Please design the lower cover of a small servo, 100,000 a year. It closes the underside and protects the circuit board. Measure z up from its base, x and y from its middle, in mm.

It meets the case above at z 11, where the outline is 40.3 x 20.3. Four tongues hang 1 mm below that seam, 0.8 thick, their inner faces 1.6 inside the outline: 30 long on the sides, 10 long at the ends.

Four 2 mm screws come from below at x ±17.8, y ±7.8, with heads 3.8 across and 1.66 high. The board, 30.6 x 16.2, hangs from the motor with its underside at z 3.5 and parts facing down; a fall must not tear it off.

The lead's rubber grommet leaves at x -20, z 8.5. Its neck is 5.8 wide and 3.4 high, and a tab on the case presses on it down to z 10.

The cover is a drafted box, moulded in PA6-GF30 and parted at its rim, so everything inside comes off one core. Walls are 1.6 mm and the floor 1.2 mm, which leaves 2.3 mm under the board for its parts.

Each corner has a notch 1.5 mm deep for a screw head. The 1.66 mm head stands 0.16 mm proud of the base. The screws pass through 2.3 mm holes in corner columns.

Those columns widen below z 3.2 into ledges, 0.3 mm under the board's corners. They stay clear in normal use and catch the board in a fall.

Rebates take the tongues with 0.05 mm play a side, enough to locate the seam. The grommet's notch has its floor at z 7, so the tab at z 10 squeezes the 3.4 mm neck to 3 mm. The notch widens upward so that the core can leave.

CAD program (CadQuery, mm):

```python
"""Bottom cover."""

import math
import cadquery as cq

LENGTH = 40
WIDTH = 20
LOWER_SEAM, UPPER_SEAM = 11, 27.7
CORNER_R = 1.3
DRAFT = 0.5
SLOPE = math.tan(math.radians(DRAFT))
BULGE = (UPPER_SEAM - LOWER_SEAM) * SLOPE  # the case is widest at the lower seam
BASE_EDGE_R = 0.8
CASE_WALL = 1.6
FLOOR_T = 1.2
ROOM_CORNER_R, ROOT_R = 0.5, 0.3
RIB_T = 1
SCREW_X, SCREW_Y = 17.8, 7.8
SCREW_SPOTS = [(sx * SCREW_X, sy * SCREW_Y) for sx in (-1, 1) for sy in (-1, 1)]
CLEAR_D = 2.3
SCREW_BOSS_R = 2.1
NOTCH_R, NOTCH_DEPTH = 2.3, 1.5
DECK_Z, DECK_T = 24.4, 1.5
DECK_UNDER = DECK_Z - DECK_T
LIP_PLAY = 0.05
TONGUE_T, TONGUE_H, TONGUE_HALF_X, TONGUE_HALF_Y = 0.8, 1, 15, 5
SHUT_OFF = 3
MOTOR_L = 18.6
BOARD_T = 0.8
BOARD_TOP = DECK_UNDER - MOTOR_L
LEDGE_R, LEDGE_PLAY = 3.4, 0.3  # the board hangs on the motor; ledges catch its corners in a fall
GROMMET_Z = 8.5
NECK_W = 5.8
NECK_H = 3


def case_plan(z, inset=0.0):
    """The case's outline at a height, or the outline of a room that far inside it."""
    grow = BULGE - abs(z - LOWER_SEAM) * SLOPE
    plan = (
        cq.Sketch()
        .rect(LENGTH + 2 * (grow - inset), WIDTH + 2 * (grow - inset))
        .vertices()
        .fillet(ROOM_CORNER_R if inset else CORNER_R + grow)
    )
    return cq.Workplane("XY", origin=(0, 0, z)).placeSketch(plan)


def corner_blocks(z, radius):
    """The four corners of the case, each rounded about its screw."""
    corner = (
        cq.Sketch()
        .rect(2 * (radius + NOTCH_R), 2 * (radius + NOTCH_R))
        .vertices()
        .fillet(radius)
    )
    return (
        cq.Workplane("XY", origin=(0, 0, z))
        .rarray(2 * (SCREW_X + NOTCH_R), 2 * (SCREW_Y + NOTCH_R), 2, 2)
        .placeSketch(corner)
    )


def blocks_roots(room):
    """The upright edges along which the corner blocks meet the walls of a room."""
    upright = room.edges().filter(lambda e: abs(e.tangentAt(0.5).z) > 0.9)
    return upright.filter(
        lambda e: abs(e.Center().x) > SCREW_X + ROOT_R or abs(e.Center().y) > SCREW_Y + ROOT_R
    )


def tongues(play):
    """Four strips along the inner half of the wall at the lower seam."""
    inner_x, inner_y = LENGTH / 2 + BULGE - CASE_WALL, WIDTH / 2 + BULGE - CASE_WALL
    return (
        cq.Workplane("XY", origin=(0, 0, LOWER_SEAM))
        .rarray(1, 2 * inner_y + TONGUE_T, 1, 2)
        .rect(2 * (TONGUE_HALF_X + 4 * play), TONGUE_T + 2 * play)
        .rarray(2 * inner_x + TONGUE_T, 1, 2, 1)
        .rect(TONGUE_T + 2 * play, 2 * (TONGUE_HALF_Y + 4 * play))
    )


def bottom_cover_skin():
    """The bottom cover as a solid, with a notch at each corner for a screw head."""
    return (
        case_plan(LOWER_SEAM)
        .extrude(-LOWER_SEAM, taper=DRAFT)
        .faces("<Z")
        .edges()
        .fillet(BASE_EDGE_R)
        .cut(corner_blocks(NOTCH_DEPTH, NOTCH_R).extrude(-NOTCH_DEPTH, taper=-2 * DRAFT))
    )


def board_room():
    """The hollow of the bottom cover, with its screw holes, rebates and the grommet's notch."""
    depth = LOWER_SEAM - FLOOR_T
    ledge_z = BOARD_TOP - BOARD_T - LEDGE_PLAY
    room = (
        case_plan(LOWER_SEAM, CASE_WALL)
        .extrude(-depth, taper=DRAFT)
        .cut(corner_blocks(LOWER_SEAM, SCREW_BOSS_R).extrude(-depth, taper=-DRAFT))
        .cut(corner_blocks(ledge_z, LEDGE_R).extrude(FLOOR_T - ledge_z, taper=-2 * DRAFT))
    )
    room = room.faces("<Z").edges().add(blocks_roots(room)).fillet(ROOT_R)
    screw_holes = (
        cq.Workplane("XY", origin=(0, 0, NOTCH_DEPTH))
        .pushPoints(SCREW_SPOTS)
        .circle(CLEAR_D / 2)
        .extrude(LOWER_SEAM - NOTCH_DEPTH, taper=-DRAFT)
    )
    rebates = tongues(LIP_PLAY).extrude(-TONGUE_H - 2 * LIP_PLAY)
    grommet_notch = (
        cq.Workplane("XY", origin=(0, 0, GROMMET_Z - NECK_H / 2))
        .center(-LENGTH / 2, 0)
        .rect(2 * CASE_WALL + RIB_T, NECK_W)
        .extrude(LOWER_SEAM - GROMMET_Z + NECK_H / 2, taper=-SHUT_OFF)
    )
    return room.union(screw_holes).union(rebates).union(grommet_notch)


result = bottom_cover_skin().cut(board_room())
```
